Measured from the middle of a vane motor's chamber, 24 mm in bore and 13 mm long, this shaft runs in a 5 mm bearing at −9.5 to −13.5 mm and in the 5 mm bore of a stop lever from +13 mm forward, whose own bearing is centred at +28.5 mm. It carries a 1.5 mm vane with a tongue 7 mm long, passes two 5 × 1 mm O-rings in glands from 6.5 to 8 mm either side, is gripped by a flat clamp bar at +19 to +24 mm and by a set screw at −19.5 mm, both on the side away from the vane, and must end short of a magnet at −24 mm. A fixed stopper's rubber seal wipes its hub, and the vane's own seal is moulded on, with a ring flush round each end of the hub in the last 1.4 mm before the chamber's floor; the shaft transmits 0.57 N m, and each stop puts about 490 N on it sideways at +15.5 mm, for 3,000 units a year.

The stop's blow sets the material: 490 N between bearings 40 mm apart gives 490 × 13 × 27/40 = 4.3 N m, or about 350 MPa in a 5 mm shaft. Stainless 420 hardened to 48 HRC has ample reserve, and needs no plating where seals run.

The hub is 8 mm across and 10.2 mm long, left bare of rubber and polished. A slot 1.6 mm wide and 2.5 mm deep takes the vane's tongue with 0.05 mm a side for braze. At each end a 6.4 mm step keeps the O-ring in its gland, with a 0.5 mm radius at the journal.

Flats 1.8 mm from the axis, 9 mm long in front and 4.5 mm behind, serve clamp bar and set screw. O-rings must pass over them, so flats and tips run out at 20° and are tumbled. The shaft is 48.5 mm long and ends 2.5 mm short of the magnet.

The part in build123d (millimetres):

```python
"""Vane shaft."""

from math import copysign, cos, radians, sin, tan
from build123d import *

CHAMBER_L = 13
FLOOR = CHAMBER_L / 2
SHAFT_D = 5
SEAL_SEAT = 1.4
SHAFT_FRONT, SHAFT_REAR = 27, -21.5  # the rear end stays short of the magnet
TIP_LEAD, RAMP = 0.5, 20  # tips and flats run out at that angle, for the seals to pass
RAMP_SLOPE = tan(radians(RAMP))
JOURNAL_D = SHAFT_D - 0.01  # g6: it slides into lever and rear bearing
HUB_D, HUB_L = 8, CHAMBER_L - 2 * SEAL_SEAT  # bare and polished: the stopper seal runs on it
STEP_D, STEP_Z = 6.4, FLOOR - 0.3  # a step at each end of the hub keeps the O-ring in its gland
FLAT_X, FRONT_FLAT_L, REAR_FLAT_L = -1.8, 9, 4.5
FLATS = [(SHAFT_FRONT, SHAFT_FRONT - FRONT_FLAT_L), (SHAFT_REAR, SHAFT_REAR + REAR_FLAT_L)]
RAMP_L = (SHAFT_D / 2 + FLAT_X) / RAMP_SLOPE
VANE_T, TONGUE_L, TONGUE_X, BRAZE_GAP = 1.5, 7, 1.5, 0.05
ROOT_R = 0.5


def polar(radius, angle):
    return radius * cos(radians(angle)), radius * sin(radians(angle))


def hub_end(way):
    return [(STEP_D / 2, way * STEP_Z), (STEP_D / 2, way * HUB_L / 2), (HUB_D / 2, way * HUB_L / 2)]


def shaft_end(tip, way):
    r = JOURNAL_D / 2
    return [(r - TIP_LEAD, tip), (r, tip - way * TIP_LEAD / RAMP_SLOPE), (r, way * STEP_Z)] + hub_end(way)


SHAFT_FRONT_END, SHAFT_REAR_END = shaft_end(SHAFT_FRONT, 1), shaft_end(SHAFT_REAR, -1)


def half_section(outline):
    """The face inside a turned outline, ready to revolve about z."""
    with BuildSketch(Plane.XZ, mode=Mode.PRIVATE) as section:
        with BuildLine():
            for a, b in zip(outline, outline[1:] + outline[:1]):
                if len(b) == 3:
                    RadiusArc(a[:2], b[:2], b[2])
                else:
                    Line(a[:2], b)
        make_face()
    return section.sketch


def to_axis(outline):
    """The half section between an outline and the axis."""
    return half_section([(0, outline[0][1]), *outline, (0, outline[-1][1])])


def side(angle, distance):
    """A plane that looks outward at that angle; its y runs along the axis."""
    return Plane(polar(distance, angle), x_dir=polar(1, angle + 90), z_dir=polar(1, angle))


with BuildPart() as shaft:
    revolve(to_axis(SHAFT_FRONT_END + SHAFT_REAR_END[::-1]), Axis.Z)
    fillet(shaft.edges().filter_by(GeomType.CIRCLE).filter_by_position(Axis.Z, -FLOOR, FLOOR).group_by(SortBy.RADIUS)[0], ROOT_R)
    for tip, end in FLATS:
        with BuildSketch(Plane.XZ):
            Polygon((FLAT_X, tip), (FLAT_X, end), (-SHAFT_D / 2, end - copysign(RAMP_L, tip)), (-SHAFT_D / 2, tip), align=None)
        extrude(amount=SHAFT_D, both=True, mode=Mode.SUBTRACT)
    with BuildSketch(side(0, TONGUE_X)):
        SlotCenterToCenter(TONGUE_L, VANE_T + 2 * BRAZE_GAP, rotation=90)
    extrude(amount=HUB_D, mode=Mode.SUBTRACT)

result = shaft.part
```
